- Job: space the two sides of a toy horse at the rump, and carry its tail.
- The sides are 2.5 mm thick, with their inner faces 37.6 mm apart. Each has a slot of 4.9 × 2.4 mm, its long side along the slope of the rump.
- The thighs sweep past the slots, 0.2 mm outside the sides, and must not catch.
- The tail is a 2.5 mm plate standing on the middle of the top face, in the horse's middle plane. It has a root 8 mm long and a tab 5 mm wide and 2.5 mm long.
- Loads: the tail's own weight and knocks in handling.
- Assembled by hand without glue, 20,000 a year, for indoor use.

Everything that meets this piece is a 2.5 mm plate or a slot for one, so it is laser-cut from 2.5 mm plywood.

The body is 37.6 mm long, so its shoulders set the distance between the sides. A 5 mm tab at each end is pressed into its slot, 0.1 mm tight in width and thickness, with 0.4 mm chamfers to start it.

The tabs reach 2.2 mm into the 2.5 mm sides. They end 0.3 mm short of flush, which leaves 0.5 mm to the passing thighs.

The tail's tab gets a slot of 4.9 × 2.4 mm in the middle, again a press fit. The plate is 15 mm wide, so the 8 mm root sits fully on wood.

The part in CadQuery (millimetres):

```python
"""Rump plate."""

import cadquery as cq

T = 2.5  # basswood model plywood
TIGHT = 0.1  # interference of a tab in its slot, set with a slot gauge for each batch of sheet
SLOT = T - TIGHT
LEAD_IN = 0.4  # chamfer on the tabs
PLAY = 0.2  # along the front shaft, between a side plate and the collar outside it
RUNNING = 0.3  # from the end of a tab to the outer face of its side plate
FRONT_SHAFT = 50
COLLAR_L = 3.5
SIDE_Y = FRONT_SHAFT / 2 - COLLAR_L - PLAY - T  # inner face of a side plate; outer collars, pressed flush with their shaft's ends, leave it free
RUMP_W = 15
RUMP_TAB = 5
TAIL_TAB = 5


def tabs(width, reach):
    """A strip along y whose ends are tabs with a lead-in."""
    return (
        cq.Workplane("XY")
        .rect(width, 2 * reach)
        .extrude(T)
        .edges("|Z")
        .chamfer(LEAD_IN)
    )


plate = (
    cq.Workplane("XY")
    .rect(RUMP_W, 2 * SIDE_Y)
    .extrude(T)
    .union(tabs(RUMP_TAB, SIDE_Y + T - RUNNING))  # short of flush, as the thighs sweep over them
    .cut(cq.Workplane("XY").rect(TAIL_TAB - TIGHT, SLOT).extrude(T))
)

result = plate
```
